- Role: one of the two long sides of a socket that holds the lower end of a vertical ram and carries a gripper.
- Datum: the middle of the socket's length, and the top of its aluminium sole.
- The ram is 240 x 60 mm; the socket is 0.5 mm wider all round and is filled by shims. The socket's end plates stand 241 mm apart.
- M8 screws clamp the ram at x = -100, 0 and 100, 40 mm above the sole. Heads are 13 wide.
- Two ribs, 6 thick and 66 high, back the wall from outside at x = ±57.
- Load: when one end of the gripper pulls at a stuck board, 1,057 N at 830 mm, the socket takes 0.88 kN m across the wall.
- It rides on a lifted axis, so mass counts.
- 300 a year.

Everything here is lifted on each stroke, and the wall joins an aluminium sole. So it is 5052 sheet, which welds well, cut by laser from 6 mm.

Its length of 241 mm just fills the space between the end plates, so the wall itself sets the socket's length in the weld jig. At 68 mm high it stands 2 mm above the ribs and keeps 28 mm of metal over the screws' middle line.

The 0.88 kN m tries to push the wall outward, and a thin plate alone would bow. The ribs cut its free span to 108 mm between them and about 60 mm beside them, and lead the force into the sole.

Three 9 mm holes take the M8 screws. The heads stay over 30 mm from the ribs, so a key reaches them straight on.

The model, in build123d:

```python
"""Foot wall, drawn lying flat: x runs along the socket from its middle, y up from the top of the sole, z outward from the face toward the ram."""

from functools import cache
from build123d import *

HIGH = (Align.CENTER, Align.CENTER, Align.MAX)


def grid(us, vs):
    return [(u, v) for u in us for v in vs]


def row(first, pitch, count):
    return [first + pitch * k for k in range(count)]


def centred(pitch, count):
    return row(-pitch * (count - 1) / 2, pitch, count)


CLEAR = {4: 4.5, 5: 5.5, 6: 6.6, 8: 9, 10: 11, 16: 17.5}  # ISO 273
RAM_W = 240
RAM_SLOTS = centred(100, 3)
RIB_T = 6
SOCKET_PLAY = 0.5
WALL_H = 68
WALL_SCREWS = grid(RAM_SLOTS, (40,))


def on(places, points=((0, 0),), z=0, under=False):
    """Places at these points of each of the places, at height z, pointing up or, if under, down."""
    return [p * Pos(u, v, z) * Rot(180 * under, 0, 0) for p in places for u, v in points]


def face(points, z, under=False):
    return on([Location()], points, z, under)


def through(places, d, depth):
    with Locations(*places):
        Cylinder(d / 2, depth, align=HIGH, mode=Mode.SUBTRACT)


def slab(width, height, z0, z1, radius=0, x=0, y=0):
    with BuildSketch(mode=Mode.PRIVATE) as outline:
        RectangleRounded(width, height, radius) if radius else Rectangle(width, height)
    extrude(Pos(x, y, z0) * outline.sketch, amount=z1 - z0)


@cache
def make_foot_wall():
    with BuildPart() as wall:
        slab(RAM_W + 2 * SOCKET_PLAY, WALL_H, 0, RIB_T, y=WALL_H / 2)
        through(face(WALL_SCREWS, RIB_T), CLEAR[8], RIB_T)
    return wall.part


result = make_foot_wall()
```
